- Stops a ladder rack's leg from swaying sideways, yet lets it be set at an angle for beds of different width.
- Datum: axis of the side tube, on which the leg swings; y inboard, z up.
- Leg: two M12 bolts, fore and aft, at z = -52 and -89 when upright. It is set up to 12.5° either way, then clamped.
- Crossbar: 48 mm tube along y at z = 0, from y = 29 inward. Its face touches the part's plane.
- Keep clear of the crossbar's end fitting, which reaches 29 mm from the datum in y and z, and of a rail end whose top is at z = -108.8.
- Sway moment: 300 Nm about the datum.
- 20,000 a year. Rain and salt.

The bolts move on arcs about the side tube, but over 12.5° the lower one rises only 2.1 mm. Straight slots therefore do, 70 × 15 mm, with their centres 0.75 mm above the upright bolts. They allow 12.9°.

The plate is 4 mm S355, blanked and tumbled. It runs from y = -50 to 160. Its top edge passes under the end fitting at z = -30, then steps up to z = 8 from y = 84, where 76 mm of plate lies along the crossbar for welding. The bottom edge at z = -107 clears the rail end by almost 2 mm.

The sway is a pull of 300 / 0.0705 = 4.3 kN at the bolts' mean depth. Two round holes, 48 and 26 mm, lighten the plate. Beside the larger one 29 × 4 mm is left, so the pull averages 37 MPa there. Powder coat follows welding.

The model, in FreeCAD:

```python
"""Corner plate."""

import FreeCAD as App
import Part
from FreeCAD import Vector

PLATE = 4
CORNER_R = 2  # least corner of a stamped outline
CLEAR = {10: 11, 12: 13.5, 16: 17.5, 18: 19}  # ISO 273 clearance holes
CORNER_OUT, CORNER_IN, CORNER_STEP, CORNER_TOP, CORNER_SEAT, CORNER_BOTTOM = -50, 160, 84, 8, -30, -107  # the bottom edge passes over the rail end
CORNER_OUTLINE = [(CORNER_OUT, CORNER_SEAT, 12), (CORNER_OUT, CORNER_BOTTOM, 8), (CORNER_IN, CORNER_BOTTOM, 80),
                  (CORNER_IN, CORNER_TOP, CORNER_R), (CORNER_STEP, CORNER_TOP, CORNER_R), (CORNER_STEP, CORNER_SEAT, 12)]
CORNER_HOLES = [(70, -71, 48), (114, -33, 26)]  # y, z, diameter
CORNER_BOLTS_Z, CORNER_SLOT_L, CORNER_SLOT_W = (-52, -89), 70, 15
SLOT_RISE = (CORNER_SLOT_W - CLEAR[12]) / 2  # the bolts climb as a leg swings


def slot(z):
    """A slot along Y through the plate, centred on y = 0."""
    x, r = -PLATE / 2, CORNER_SLOT_W / 2
    end = CORNER_SLOT_L / 2
    y = end - r
    wire = Part.Wire([
        Part.LineSegment(Vector(x, -y, z - r), Vector(x, y, z - r)).toShape(),
        Part.Arc(Vector(x, y, z - r), Vector(x, end, z), Vector(x, y, z + r)).toShape(),
        Part.LineSegment(Vector(x, y, z + r), Vector(x, -y, z + r)).toShape(),
        Part.Arc(Vector(x, -y, z + r), Vector(x, -end, z), Vector(x, -y, z - r)).toShape(),
    ])
    return Part.Face(wire).extrude(Vector(PLATE, 0, 0))


points = [Vector(-PLATE / 2, y, z) for y, z, radius in CORNER_OUTLINE]
plate = Part.Face(Part.makePolygon(points + points[:1])).extrude(Vector(PLATE, 0, 0))
for y, z, radius in CORNER_OUTLINE:
    corner = min(plate.Edges, key=lambda edge: edge.CenterOfMass.distanceToPoint(Vector(0, y, z)))
    plate = plate.makeFillet(radius, [corner])
for y, z, d in CORNER_HOLES:
    plate = plate.cut(Part.makeCylinder(d / 2, PLATE, Vector(-PLATE / 2, y, z), Vector(1, 0, 0)))
for z in CORNER_BOLTS_Z:
    plate = plate.cut(slot(z + SLOT_RISE))

result = plate
Part.show(result)
```
